Fourteen cables and hoses, a bundle of 65 mm that twists half a turn either way, rise through the middle of a robot's swivel drive, and this part keeps them out of its grease. Heights are from the base's machined face: below it a 90 mm bore, 35 mm long, holds the part. Above it a hollow gear with a 100 mm bore spins round the part up to 175 mm, and a rotary lip seal for a 90 mm journal sits between 194 and 202 mm, pushed on from above. A cable entry seal turns with its underside at 214 mm. Both mouths get rubber edge guards, 2 mm thick inside and 5 mm high. Yearly need: 1,000.

A bore of 80 mm leaves 76 mm inside the edge guards, enough for the 65 mm bundle to twist.

Outside there are three steps. The foot is 90.08 mm, a press fit in the base's bore over its full 35 mm. Above it the tube grows to 94 mm, which forms a shoulder that stops on the machined face and leaves 3 mm to the spinning gear. The top returns to 90 mm as the seal's journal, with a cone from 85 mm over the last 6 mm to open the lip without cutting it.

The tube ends at 207 mm. With the guard's 5 mm rim on it, 2 mm remain to the entry seal.

It is turned from C45 tube. Only the foot and the journal are ground; the bore touches nothing but rubber and cables and stays as drawn.

The part in CadQuery (millimetres):

```python
"""Cable tube, its foot down. The base's machined face, from which the brief's heights run, lies at z = 130."""

import cadquery as cq

BIG_SEAL_BORE = 90
SEAL_LEAD = (5, 6)  # the cone that opens a seal's lip: its drop on the diameter, and its length
TIGHT = 0.04
LEAD = 1
SWIVEL_Z = 130
UNDER_Z = 95
CABLE_TUBE_BORE, CABLE_TUBE_D, CABLE_TUBE_TOP, TUBE_SEAL_Z = 80, 94, 337, 324

foot_r = BIG_SEAL_BORE / 2 + TIGHT
tube_r = CABLE_TUBE_D / 2
seal_r = BIG_SEAL_BORE / 2
bore_r = CABLE_TUBE_BORE / 2
drop, length = SEAL_LEAD

# (radius, z) along rising z
outside = [
    (foot_r - LEAD, UNDER_Z),
    (foot_r, UNDER_Z + LEAD),
    (foot_r, SWIVEL_Z),
    (tube_r, SWIVEL_Z),
    (tube_r, TUBE_SEAL_Z - 8),
    (seal_r, TUBE_SEAL_Z - 8),
    (seal_r, CABLE_TUBE_TOP - length),
    (seal_r - drop / 2, CABLE_TUBE_TOP),
]
inside = [
    (bore_r + LEAD, UNDER_Z),
    (bore_r, UNDER_Z + LEAD),
    (bore_r, CABLE_TUBE_TOP - LEAD),
    (bore_r + LEAD, CABLE_TUBE_TOP),
]

result = (
    cq.Workplane("XZ")
    .polyline(outside + inside[::-1])
    .close()
    .revolve(360, (0, 0, 0), (0, 1, 0))
)
```
